This is the backbone of a 46 g six-legged classroom walker that pupils assemble by hand. The origin is the middle of the crank axle: x rearward, y across, z up. Both sides are alike. Sizes in mm.

- Crank wheels turn about (0, 0): bore 5.8 from |y| 3.5 to 7.1, then 5.0 to 11.5, with an outer recess 5.7 × 1.1 deep. Their 35.5 rims fill |y| 7.9 to 13.9.
- Front pivots (−34.5, −0.4): a leg, bore 5.8, |y| 18.5 to 21.7; then a link, bore 5.0, 21.8 to 25.0, outer recess 6 × 1.1.
- Rear pivots (33, −0.4): a leg, bore 5.0, |y| 17.2 to 21.7, outer recess 6 × 1.1.
- A cradle rests at z 14.4. Its 5.4 long lips, 4 apart on cheeks 7 apart, drop in round x −13.4 and 4.6, slide 6.3 forward and grip a 1.1 thick edge. Its tail catches at x 21.4.
- One foot may carry 0.45 N at |y| 19. The middle leg on each side hangs on the crank wheel.
- Pieces go on and come off by hand, with 10 to 30 N.
- 30,000 a year.

Six pivots and a rail in one piece, at 30,000 a year, mean injection moulding. ABS is stiff enough and springs a little.

The spine arches over the axle as an I-section, about 8 mm wide and 4.2 mm deep, with a 2 mm web and 1.1 mm flanges. The top flange is the cradle's rail, cut narrow where the lips drop in and notched for the tail. Beside the wheel hubs the spine narrows to about 6.6 mm.

Crossbars of 7.6 mm carry the front and rear pivots. They are cored from below to avoid sink marks.

Each pivot is a hollow split pin with an oval 5.4 mm head, so each half gives 0.2 mm in a 5 mm bore. Flats thin the halves. On the front pins the strain is 1.5 × 1.6 × 0.2 / 6.0² = 1.3 %; on the shorter rear pins up to 1.9 %. The first 3.5 mm of each axle is a 5.6 mm journal, which the slot enters by only 0.6 mm, because the wheel's overhung foot load bends it there.

CAD program (FreeCAD, mm):

```python
"""Frame."""

import math
import FreeCAD as App
import Part
from FreeCAD import Vector

FRONT_PIVOT = (-34.5, -0.4)
REAR_PIVOT = (33, -0.4)
THICK = 3.2  # legs and links
GAP = 0.1  # between neighbours on a pin
BAR_HALF = 18.4
LEG_Y = BAR_HALF + GAP  # the front leg's inner face; OUTER_Y is the link's
OUTER_Y = LEG_Y + THICK + GAP
PIN_D = 4.8
JOURNAL_D = 5.6
HEAD_LONG, HEAD_H = 5.4, 1  # the head is oval: only its two crests touch the bore, and each half gives 0.2
HEAD_BACK = 40  # degrees, so that a firm pull takes the joint apart again
PIN_HOLE, PIN_SLOT = 2.3, 1.2  # a joint goes together and comes apart with 10 to 30 N
SEAT_D = 6
REAR_HUB_L = 1.3
WEB_Y = 11.5
HUB_IN = 8
CROSSBAR_D, CROSSBAR_EDGE = 7.6, 0.3
BAR_ENDS = {FRONT_PIVOT: BAR_HALF, REAR_PIVOT: BAR_HALF - REAR_HUB_L}
POCKET_HALF, POCKET_RIB = 7.7, 1.7  # the middle pocket, and the ribs beside it
POCKET_ENDS = {FRONT_PIVOT: 16, REAR_PIVOT: 13.6}
LONG_WAIST, SHORT_WAIST, WAIST_TAPER, WAIST_R = 4.4, 3.2, 0.4, 0.9  # across two flats that thin a pin's halves: they spring with under 2 % strain
SHORT_HOLE = 1.8  # in the rear pins and the axles
POCKET_IN, POCKET_OUT, POCKET_TOP = 0.6, 2.8, 1.4
SPINE_W, SPINE_WEB, FLANGE_T = 8.2, 2, 1.1
SPINE_TOP, SPINE_UNDER, SPINE_BLEND = 14.4, 10.2, 4
ARCH_TOP = (19.5, -3.3, 15.5)  # radius, then foot and crown, inward from the pivot
ARCH_UNDER = (12, 4.2, 14.5)
HANGER_W = 20  # carries the axle
AXLE_Y, HUB_ROOM = WEB_Y - HUB_IN - GAP, 9  # the spine is narrowed for the hubs
AXLE_JOURNAL = 3.5  # split only in its last 0.6, it carries the middle foot's load
RAILS, RAIL_HALF = ((-24.3, -10.2), (0, 26.3)), 3.3  # where the top flange narrows for the cradle's cheeks
RAIL_GAPS, RAIL_GAP_L, RAIL_GAP_HALF = (-13.4, 4.6), 6.4, 1.7  # the cradle's lips go down through these
LATCH_X = 21.4
LATCH_L = 3.2
DRAFT, LEAST_DRAFT = 1, 0.6
X, Y, Z = Vector(1, 0, 0), Vector(0, 1, 0), Vector(0, 0, 1)


def slope(degrees):
    return math.tan(math.radians(degrees))


def line(start, end):
    return Part.LineSegment(start, end).toShape()


def radius_arc(start, end, radius):
    """The short arc in the xz plane that bulges to the left on the way from start to end."""
    half = (end - start) * 0.5
    rise = radius - math.sqrt(radius**2 - half.Length**2)
    left = Vector(-half.z, 0, half.x) * (rise / half.Length)
    return Part.Arc(start, start + half + left, end).toShape()


def across(face, y0, y1):
    """A face in the xz plane, extruded from y0 to y1."""
    return face.translated(Vector(0, y0, 0)).extrude(Vector(0, y1 - y0, 0))


def drafted_block(length, width, height, taper):
    """A block on the xy plane, centred on z, whose four sides lean inward."""
    s = height * slope(taper)
    block = Part.makeWedge(-length / 2, 0, -width / 2, -width / 2 + s, -length / 2 + s,
                           length / 2, height, width / 2, width / 2 - s, length / 2 - s)
    return block.rotated(Vector(0, 0, 0), X, 90)


def pin_head(long):
    """One ramp leads in, a steeper one lets go."""
    crest = (long - PIN_D) / 2 / slope(HEAD_BACK)
    r = PIN_D / 2
    foot, tip = [Part.Wire([Part.Circle(Vector(0, 0, z), Z, r).toShape().rotated(Vector(0, 0, 0), Z, 90)])
                 for z in (0, HEAD_H)]
    oval = Part.Ellipse(Vector(0, long / 2, crest), Vector(-r, 0, crest), Vector(0, 0, crest))
    return Part.makeLoft([foot, Part.Wire([oval.toShape()]), tip], True, True)


def split_pin(length, journal=0, head=HEAD_LONG):
    """A shank from z = 0 with a barbed head that ends at length. The barbs point along y."""
    pin = Part.makeCylinder(PIN_D / 2, length - HEAD_H)
    if journal:
        collar = Part.makeCylinder(JOURNAL_D / 2, journal)
        rim = [e for e in collar.Edges if e.CenterOfMass.z > journal - 0.01]
        pin = collar.makeChamfer(GAP, rim).fuse(pin).removeSplitter()
    return pin.fuse(pin_head(head).translated(Vector(0, 0, length - HEAD_H))).removeSplitter()


def pin_core(root, length, hole=PIN_HOLE, beyond=1):
    """The round-bottomed slot and the bore that let a split pin's halves spring."""
    x, w, top = -SEAT_D / 2, PIN_SLOT / 2, length + beyond
    a, b = Vector(x, -w, root), Vector(x, w, root)
    bottom = Part.Arc(a, Vector(x, 0, root - w), b).toShape()
    sides = Part.makePolygon([b, Vector(x, w, top), Vector(x, -w, top), a])
    slot = Part.Face(Part.Wire([bottom] + sides.Edges)).extrude(Vector(SEAT_D, 0, 0))
    z = root - w - GAP
    return slot.fuse(Part.makeCylinder(hole / 2, top - z, Vector(0, 0, z)))


def pin_flats(root, length, waist):
    """What is taken off a pin's shank under both barbs, from its root to its head."""
    x, top = -SEAT_D / 2, length - HEAD_H
    points = [Vector(x, waist / 2, root), Vector(x, SEAT_D, root), Vector(x, SEAT_D, top),
              Vector(x, (waist - WAIST_TAPER) / 2, top)]
    flat = Part.Face(Part.makePolygon(points + points[:1])).extrude(Vector(SEAT_D, 0, 0))
    inner = [e for e in flat.Edges if abs(e.CenterOfMass.x) < 0.01 and e.CenterOfMass.y < SEAT_D / 2]
    flat = flat.makeFillet(WAIST_R, inner)
    return [flat, flat.mirror(Vector(0, 0, 0), Y)]


def arch(top, shape, inset=0):
    """What lies under one face of the spine: an arc from each crossbar, and a level crown between."""
    radius, foot, crown = shape
    (x0, z), x1 = FRONT_PIVOT, REAR_PIVOT[0]
    a = Vector(x0 + foot + inset, 0, z)
    b = Vector(x0 + crown, 0, top - inset)
    c = Vector(x1 - crown, 0, top - inset)
    d = Vector(x1 - foot - inset, 0, z)
    return Part.Face(Part.Wire([radius_arc(a, b, radius - inset), line(b, c),
                                radius_arc(c, d, radius - inset), line(d, a)]))


def spine_back():
    """What lies under the spine's back, which runs into both crossbars without a corner."""
    radius, foot, crown = ARCH_TOP
    (x0, z), x1 = FRONT_PIVOT, REAR_PIVOT[0]
    pivot = Vector(x0, 0, z)
    start, end = Vector(x0 + foot, 0, z), Vector(x0 + crown, 0, SPINE_TOP)
    half = (end - start) * 0.5
    centre = start + half + Vector(half.z, 0, -half.x) * (math.sqrt(radius**2 - half.Length**2) / half.Length)

    # the blend's centre, from its distances to the crossbar's and the arc's
    bar_r = CROSSBAR_D / 2 - 0.02
    to_bar, to_arc = bar_r + SPINE_BLEND, radius + SPINE_BLEND
    apart = (centre - pivot).Length
    u = (centre - pivot) * (1 / apart)
    along = (to_bar**2 - to_arc**2 + apart**2) / (2 * apart)
    blend = pivot + u * along + Vector(-u.z, 0, u.x) * math.sqrt(to_bar**2 - along**2)
    on_bar = pivot + (blend - pivot) * (bar_r / to_bar)
    on_arc = centre + (blend - centre) * (radius / to_arc)

    def rear(p):
        return Vector(x0 + x1 - p.x, 0, p.z)

    return Part.Face(Part.Wire([
        radius_arc(on_arc, on_bar, SPINE_BLEND),
        radius_arc(on_arc, end, radius),
        line(end, rear(end)),
        radius_arc(rear(end), rear(on_arc), radius),
        radius_arc(rear(on_bar), rear(on_arc), SPINE_BLEND),
        line(rear(on_bar), rear(pivot)),
        line(rear(pivot), pivot),
        line(pivot, on_bar),
    ]))


def spine_outline(y0, y1, inset=0):
    """The spine from the side, between y0 and y1; with inset, the recess between its flanges."""
    back = arch(SPINE_TOP, ARCH_TOP, inset) if inset else spine_back()
    outline = across(back, y0, y1).cut(across(arch(SPINE_UNDER, ARCH_UNDER, -inset), y0, y1))
    low, high = CROSSBAR_D / 2 - 0.2 - inset, HANGER_W / 2 - inset
    hanger = Part.Face(Part.makePolygon([Vector(-low, 0, 0), Vector(low, 0, 0), Vector(high, 0, SPINE_UNDER + 1.5),
                                         Vector(-high, 0, SPINE_UNDER + 1.5), Vector(-low, 0, 0)]))
    outline = outline.fuse(across(hanger, y0, y1)).removeSplitter()
    if inset:
        for x, z in (FRONT_PIVOT, REAR_PIVOT, (0, 0)):
            outline = outline.cut(Part.makeCylinder(CROSSBAR_D / 2 + inset, y1 - y0 + 2, Vector(x, y0 - 1, z), Y))
    return outline


def spine_slab():
    """The spine's drafted width."""
    return drafted_block(3 * REAR_PIVOT[0], SPINE_W, SPINE_TOP + 2, LEAST_DRAFT).translated(Vector(0, 0, -1))


def spine_recess(side):
    """Between the flanges, on one side of the web."""
    y0, y1 = sorted((side * SPINE_WEB / 2, side * (SPINE_WEB + SPINE_W) / 2))
    return spine_outline(y0, y1, FLANGE_T)


def rail_cuts():
    """What is taken off the top flange to leave the cradle's rail."""
    spans = [(x0, x1, RAIL_HALF) for x0, x1 in RAILS]
    spans += [(x - RAIL_GAP_L / 2, x + RAIL_GAP_L / 2, RAIL_GAP_HALF) for x in RAIL_GAPS]
    spans += [(LATCH_X - LATCH_L, LATCH_X, RAIL_GAP_HALF)]
    boxes = [Part.makeBox(x1 - x0, 2, SPINE_TOP + 1, Vector(x0, side * (half + 1) - 1, 0))
             for side in SIDES for x0, x1, half in spans]
    cuts = boxes[0].multiFuse(boxes[1:]).removeSplitter()
    return cuts.cut(across(arch(SPINE_TOP, ARCH_TOP, FLANGE_T + 0.2), -SPINE_W, SPINE_W))


def hub_room():
    """Beside the spine, for the crank wheels' hubs. Its front edge is the cradle's stop."""
    room = drafted_block(HUB_ROOM, SPINE_W, SPINE_TOP + 1, -LEAST_DRAFT)
    return [room.translated(Vector(0, side * (AXLE_Y + SPINE_W / 2), 0)) for side in SIDES]


def crossbar_pockets():
    """The crossbars are cored from below."""
    pockets = []
    height = CROSSBAR_D / 2 + POCKET_TOP
    for (x, z), end in POCKET_ENDS.items():
        rib = POCKET_HALF + POCKET_RIB
        for y0, y1 in ((-end, -rib), (-POCKET_HALF, POCKET_HALF), (rib, end)):
            pocket = drafted_block(POCKET_OUT - POCKET_IN, y1 - y0, height, DRAFT)
            for side in SIDES:
                place = Vector(x + side * (POCKET_IN + POCKET_OUT) / 2, (y0 + y1) / 2, z - CROSSBAR_D / 2)
                pockets.append(pocket.translated(place))
    return pockets


def frame_pins(side):
    """The frame's three split pins on one side: place, length, length of the journal, where the halves begin, and their waist."""
    stations = ((FRONT_PIVOT, BAR_ENDS[FRONT_PIVOT], OUTER_Y + THICK, OUTER_Y - LEG_Y, 0, LONG_WAIST),
                (REAR_PIVOT, BAR_ENDS[REAR_PIVOT], LEG_Y + THICK, 0, 0, SHORT_WAIST),
                ((0, 0), AXLE_Y, WEB_Y, AXLE_JOURNAL, AXLE_JOURNAL, SHORT_WAIST))
    return [(lying(at, y, side), tip - y, journal, root, waist) for at, y, tip, journal, root, waist in stations]


def frame_pin_cores(side):
    """The slots and bores of one side; the axle is hollow from end to end."""
    cores = []
    for place, length, _, root, waist in frame_pins(side):
        core = pin_core(root, length, PIN_HOLE if waist == LONG_WAIST else SHORT_HOLE)
        cores.append(core.transformed(place.toMatrix()))
    bore = Part.makeCone(SHORT_HOLE / 2 - 0.15, SHORT_HOLE / 2 - 0.02, WEB_Y)
    cores.append(bore.transformed(lying((0, 0), 0, side).toMatrix()))
    return cores


def lying(at, y, side):
    """A place on one side of the frame: its z outward from y."""
    return App.Placement(Vector(at[0], side * y, at[1]), App.Rotation(X, -90 * side))


SIDES = (-1, 1)  # left, right

frame = spine_outline(-SPINE_W, SPINE_W).common(spine_slab())
for room in hub_room():
    frame = frame.cut(room)
for (x, z), half in BAR_ENDS.items():  # crossbars
    bar = Part.makeCylinder(CROSSBAR_D / 2, 2 * half, Vector(x, -half, z), Y)
    rims = [e for e in bar.Edges if abs(e.CenterOfMass.y) > half - 0.01]
    frame = frame.fuse(bar.makeChamfer(CROSSBAR_EDGE, rims))
frame = frame.fuse(Part.makeCylinder(CROSSBAR_D / 2, 2 * AXLE_Y, Vector(0, -AXLE_Y, 0), Y)).removeSplitter()
for side in SIDES:
    frame = frame.cut(spine_recess(side))
frame = frame.cut(rail_cuts())
for pocket in crossbar_pockets():
    frame = frame.cut(pocket)
for side in SIDES:
    for place, length, journal, root, waist in frame_pins(side):
        pin = split_pin(length, journal)
        for flat in pin_flats(root, length, waist):
            pin = pin.cut(flat)
        frame = frame.fuse(pin.transformed(place.toMatrix()))
    frame = frame.removeSplitter()
    for core in frame_pin_cores(side):
        frame = frame.cut(core)

result = frame.removeSplitter()
Part.show(result)
```
